A swing handle locks the doors of a server cabinet. Its fixed body bears the spindle, receives the folded lever and limits the turn. Two per cabinet, 40,000 a year.

Datum: spindle axis and door's outer face; lengths run along the folded lever.
- Door skin 1.2 or 1.5, cut out 28 wide from +18 to −114. Screws of 2.9 from inside at +27 and −125.
- Spindle shaft 12 in diameter. Its head rests 2 outside the door, and turns with the lever's short end within a radius of 15.
- Lever 22 wide, rounded about the axis and ending at −117, its top 13 out. It lifts 30 degrees, its heel then standing 2 outside the door, and swings 90.
- At −100 the lever's lock has a T-cam, 12.6 x 5, just inside the door's face. It must pass one way and be caught the other.
- Inside, a cam 18 wide lies 9.3 to 13.3 deep, along the folded lever, and reaches at least 18 both ways from the axis. Seen from outside, it turns clockwise to open. Stop it at both ends of its 90 degrees, against 8 N·m.

The stops decide the material. 8 N·m on two corners some 11.5 to 14.5 from the axis is 280 to 350 N each, so I mould the body in glass-filled PA6, V0 grade.

It is 36 x 165 and 10 high, with a trough for the lever whose floor is 2 thick. That floor seats the spindle's head, takes the lever's heel and has a 6.4 x 15.6 slot for the T-cam. Between the ends the sides drop to 7, so that the lifted lever can swing over them.

Inside the door a collar of 26 x 34 surrounds the spindle's bearing and passes through the 28 wide cut-out. It reaches as deep as the cam. Two opposite corners are left standing there, and the cam's flanks meet them at either end of the turn.

The back is cored out to walls of about 2, with ribs tying the screw bosses to the end walls. The tool opens straight, without slides. Its walls are drafted, but for the steps at the waist's ends, 3 high, and the T-cam's slot, 2 deep, which are drawn upright. Give these 1 degree too before the tool is made.

The part in FreeCAD (millimetres):

```python
"""Handle housing."""

import math

import FreeCAD as App
import Part
from FreeCAD import Vector

HEAVY = 4
CORNER_R, ROOT_R = 1, 0.4  # inside corners; the smaller at the roots of the collar and the bearing
HOUSING_W, HOUSING_TOP, HOUSING_LOW, HOUSING_H, WAIST_H, WALL = 36, 32, -133, 10, 7, 2
LEVER_W = 22
LEVER_END = -117
LOCK_Y = -100
HANDLE_SCREWS = (27, -125)
SPINDLE_D = 12
CAM_Z = -9.3
CAM_W = 18
COLLAR, COLLAR_BORE = (26, 34), (20, 25)  # round the spindle's bearing, inside the door
T_CAM = (12.6, 5, 2.6)
Z = Vector(0, 0, 1)


def rect(width, height, y=0):
    return Part.makePlane(width, height, Vector(-width / 2, y - height / 2, 0))


def rounded_rect(width, height, r, y=0):
    return rect(width - 2 * r, height - 2 * r, y).OuterWire.makeOffset2D(r)


def disc(r, center):
    edge = Part.makeCircle(r, center)
    edge.rotate(center, Z, 90)  # the seam lies within the ribs
    return Part.Face(Part.Wire(edge))


def drafted(plan, height, taper, r=0):
    """A solid from a plan, which is first grown by r with round corners; it narrows with the taper."""
    near = plan.makeOffset2D(r) if r else plan
    far = plan.makeOffset2D(r - abs(height) * math.tan(math.radians(taper)))
    far.translate(Vector(0, 0, height))
    return Part.makeLoft([near, far], True, True)


def cone(r, height, taper, base=Vector(0, 0, 0)):
    end_r = r - abs(height) * math.tan(math.radians(taper))
    return Part.makeCone(r, end_r, abs(height), base, Vector(0, 0, math.copysign(1, height)))


def fillet_level(solid, z, r):
    """Round all edges that lie at the height z."""
    edges = [
        e for e in solid.Edges if abs(e.BoundBox.ZMin - z) < 0.01 and abs(e.BoundBox.ZMax - z) < 0.01
    ]
    return solid.makeFillet(r, edges)


def recess(plan, depth, r=0):
    """What a core leaves free, up from a plan: drafted, and rounded at its floor."""
    return fillet_level(drafted(plan, depth, 1, r), depth, CORNER_R)


def core(face, depth):
    """A core's recess, with the corners of its plan rounded."""
    r = CORNER_R + 0.2
    return recess(face.OuterWire.makeOffset2D(-r), depth, r)


def lever_plan(grow, top=0):
    low = LEVER_END - grow
    return rounded_rect(LEVER_W + 2 * grow, top - low, 5 + grow, y=(top + low) / 2)


length, middle = HOUSING_TOP - HOUSING_LOW, (HOUSING_TOP + HOUSING_LOW) / 2
pocket = LEVER_W / 2 + 4
waist_l, waist_y = pocket - LEVER_END + 2, (LEVER_END + pocket) / 2
screws = [Vector(0, y, 0) for y in HANDLE_SCREWS]

housing = drafted(rounded_rect(HOUSING_W, length, 4, y=middle), HOUSING_H, 1.5)
housing = fillet_level(housing, HOUSING_H, 1.5)

# cored from the door's side: the ends, with cross walls under the waist's steps
ends = Part.Face(rounded_rect(HOUSING_W - 2 * WALL, length - 2 * WALL, 2, y=middle))
ends = ends.cut(
    [rect(HOUSING_W, waist_l + 2 * WALL, waist_y)] + [rect(1.2, 19, s.y) for s in screws]
)
ends = ends.cut([disc(3, s) for s in screws])  # bosses, tied to the walls by ribs

# and the waist, beside the lever and the footing for the collar
sides = rect(HOUSING_W - 2 * WALL, waist_l, waist_y).cut(
    [Part.Face(lever_plan(0.5 + WALL, HOUSING_TOP)), disc(pocket + WALL, Vector(0, 0, 0))]
)

for face in ends.Faces:
    housing = housing.cut(core(face, HOUSING_H - WALL))
for face in sides.Faces:
    housing = housing.cut(core(face, WAIST_H - WALL))

# the waist is low, for the lever to swing over
housing = housing.cut(
    Part.makeBox(
        HOUSING_W, waist_l, HOUSING_H, Vector(-HOUSING_W / 2, waist_y - waist_l / 2, WAIST_H)
    )
)

# trough for the lever
trough = drafted(lever_plan(0.6), WALL - WAIST_H, 1)
trough.translate(Vector(0, 0, WAIST_H))
swing = cone(pocket, WALL - WAIST_H, 1, Vector(0, 0, WAIST_H))
swing.rotate(Vector(0, 0, 0), Z, 90)  # the seam lies within the lever's part
trough = trough.fuse(swing).removeSplitter()
housing = housing.cut(fillet_level(trough, WALL, CORNER_R))

# collar
collar = drafted(rounded_rect(*COLLAR, 1.5), CAM_Z - HEAVY, 0.6).cut(
    drafted(rounded_rect(*COLLAR_BORE, CORNER_R), CAM_Z - HEAVY, -0.6)
)
housing = housing.fuse(collar)

for side in (-1, 1):  # ways for the cam; the two corners that are left stop both ends of its turn
    swept = rect(2 * CAM_W + 0.15, 2 * CAM_W + 0.15).OuterWire
    way = recess(swept, HEAVY + 0.4 + CORNER_R)
    way.translate(Vector(side * CAM_W / 2, side * CAM_W / 2, CAM_Z - HEAVY))
    housing = housing.cut(way)

# bearing
housing = housing.fuse(cone(SPINDLE_D / 2 + 2.7, CAM_Z + 0.4, 1))

# roots of the collar and the bearing
root_x, root_y = COLLAR[0] / 2 + 0.25, COLLAR[1] / 2 + 0.25
roots = App.BoundBox(-root_x, -root_y, -0.01, root_x, root_y, 0.01)
housing = housing.makeFillet(ROOT_R, [e for e in housing.Edges if roots.isInside(e.BoundBox)])

housing = housing.cut(cone(SPINDLE_D / 2 + 0.22, CAM_Z - WALL, 0.5, Vector(0, 0, WALL)))

# way for the lock's cam
housing = housing.cut(
    Part.Face(rounded_rect(T_CAM[1] + 1.4, T_CAM[0] + 3, 1, y=LOCK_Y)).extrude(Vector(0, 0, WALL))
)

for screw in screws:
    housing = housing.cut(cone(1.2, HOUSING_H - 1.1, 0.6, screw))

result = housing
Part.show(result)
```
